This is the platform on which a warehouse robot carries racks of up to 1,000 kg. The racks have flat undersides about 1.1 m square, and may bear anywhere on it. The load's centre may lie 60 mm off the turning axis each way. The platform is held only by a slewing ring whose top is 232 mm above the floor, with eight M10 threads on a 300 mm circle, the first at 0°, and two 6 mm dowels on the same circle at 22.5° and 202.5°. With a 2 mm rubber mat on top, it must stay below 255 mm. A camera beneath needs a clear view 100 mm wide through the middle. A switch below senses an M6 bolt head at (−150, 182) from the centre. The platform turns, and must stay within a 560 mm radius. 300 a year.

Racks bear where they like, so the bad case is the load on the two ends only. I choose 16 mm of 6061-T6 plate, 780 × 964 mm. With the load's centre 60 mm toward one end, that end bears 9,810 × 542 / 964 = 5,516 N. Acting 332 mm beyond the screws' circle on a 780 × 16 mm section, this gives 55 MPa on average. Near the ring it is more: if a strip only as wide as the circle takes it all, 300 mm less a 24 mm counterbore, it is 156 MPa. T6 yields at about 240 MPa, so it holds; a softer temper may not. With the mat, the top is at 250 mm.

Bowed ends and R150 corners keep the sweep to about 532 mm. The plate isn't ribbed or pocketed underneath: a flat underside leaves no edge to catch a finger as it turns.

It is milled on a vacuum table, underside first. Eight counterbores, 24 mm wide and 10 deep, sink the M10 heads level with the face. One dowel has a round hole and the other a slot, which takes up the error in their spacing. The middle opening is 118 mm, and an M6 thread holds the bolt for the switch. A pocket of 116 × 66 mm, 8 mm deep, lies near the front. A hand meets the outline, the pocket's rim and the middle opening, and a sharp edge there could cut it as the plate turns, so these edges have a 0.4 mm chamfer, above and below.

CAD program (build123d, mm):

```python
"""Deck. Its upper face, under the mat, lies at z = 0, 248 mm above the floor; the front is at -Y. A full plate: it is held only at the ring, and its flat underside leaves a finger no edge to be caught by."""

import math
from build123d import *

SIDES = (1, -1)
CLEAR = {3: 3.4, 4: 4.5, 5: 5.5, 6: 6.6, 8: 9, 10: 11}  # clearance holes, ISO 273 medium
HALF_WIDTH, HALF_LENGTH, END_R, CORNER_R = 428, 558, 1000, 170
DECK_PLAN = (390, 482, 1000, 150)  # half width, half length, end radius, corner radius
DECK_T = 16
DECK_BORE = 118
DECK_PCD = 300
DECK_CBORE = (24, 10)
DECK_POCKET, DECK_POCKET_Y, DECK_POCKET_DEPTH = (116, 66, 3.5), -347, 8
EDGE_BREAK = 0.4  # chamfer on the edges that a hand meets
DOWEL_D, DOWEL_L, DOWEL_SLOT = 6, 16, 10
DOWEL_FREE = DOWEL_D + 0.02
HOME = (-150, 182)
RING_DOWEL_ANGLE = 22.5


def sin(a):
    return math.sin(math.radians(a))


def cos(a):
    return math.cos(math.radians(a))


def circle_of(d, count, start=0):
    return [(d / 2 * cos(start + 360 * k / count), d / 2 * sin(start + 360 * k / count)) for k in range(count)]


def plan_corner(half_width=HALF_WIDTH, half_length=HALF_LENGTH, end_r=END_R, corner_r=CORNER_R):
    """The centre of a corner's arc, and half the angle that the bowed end spans."""
    x = half_width - corner_r
    bow = math.degrees(math.asin(x / (end_r - corner_r)))
    return x, half_length - end_r + (end_r - corner_r) * cos(bow), bow


def plan(inward, sizes=(HALF_WIDTH, HALF_LENGTH, END_R, CORNER_R)):
    """The outline from above: straight sides, bowed ends and round corners."""
    half_width, half_length, end_r, corner_r = sizes
    x, y, bow = plan_corner(*sizes)
    with BuildSketch() as sketch:
        with BuildLine():
            for s in SIDES:
                CenterArc((0, s * (half_length - end_r)), end_r - inward, s * 90 - bow, 2 * bow)
                CenterArc((s * x, s * y), corner_r - inward, 90 - 90 * s, 90 - bow)
                CenterArc((-s * x, s * y), corner_r - inward, s * 90 + bow, 90 - bow)
                Line((s * (half_width - inward), -y), (s * (half_width - inward), y))
        make_face()
    return sketch.sketch


def holes(points, d, z, depth):
    """In the open part: holes from height z, upward by depth or downward by a negative one."""
    with Locations(*[(x, y, z + depth / 2) for x, y in points]):
        Cylinder(d / 2, abs(depth), mode=Mode.SUBTRACT)


def dowel_slot(centre):
    with BuildSketch() as sketch:
        with Locations(centre):
            SlotOverall(DOWEL_SLOT, DOWEL_FREE, rotation=math.degrees(math.atan2(centre[1], centre[0])))
    return sketch.sketch


def dowel_seats(points, z, depth):
    """In the open part: a hole for the first of two dowels across the axis, and a slot for the second, which takes up the error of their pitch."""
    holes(points[:1], DOWEL_FREE, z, depth)
    extrude(Pos(0, 0, z) * dowel_slot(points[1]), depth, dir=(0, 0, 1), mode=Mode.SUBTRACT)


DECK_DOWELS = circle_of(DECK_PCD, 2, RING_DOWEL_ANGLE)
DOWEL_DEPTH = DOWEL_L / 2 + 1
DECK_HOLES, FLAG_THREAD = circle_of(DECK_PCD, 8), 12

with BuildPart() as part:
    extrude(plan(0, DECK_PLAN), DECK_T, dir=(0, 0, -1))
    with BuildSketch():
        with Locations((0, DECK_POCKET_Y)):
            RectangleRounded(*DECK_POCKET)
    extrude(amount=-DECK_POCKET_DEPTH, mode=Mode.SUBTRACT)
    holes([(0, 0)], DECK_BORE, 0, -DECK_T)
    rims = part.edges().group_by(Axis.Z)  # of outline, pocket and middle opening; the screws' holes come later
    chamfer([*rims[0], *rims[-1]], EDGE_BREAK)
    holes(DECK_HOLES, CLEAR[10], 0, -DECK_T)
    holes(DECK_HOLES, DECK_CBORE[0], 0, -DECK_CBORE[1])
    dowel_seats(DECK_DOWELS, -DECK_T, DOWEL_DEPTH)
    holes([HOME], 6, -DECK_T, FLAG_THREAD)

result = part.part
```
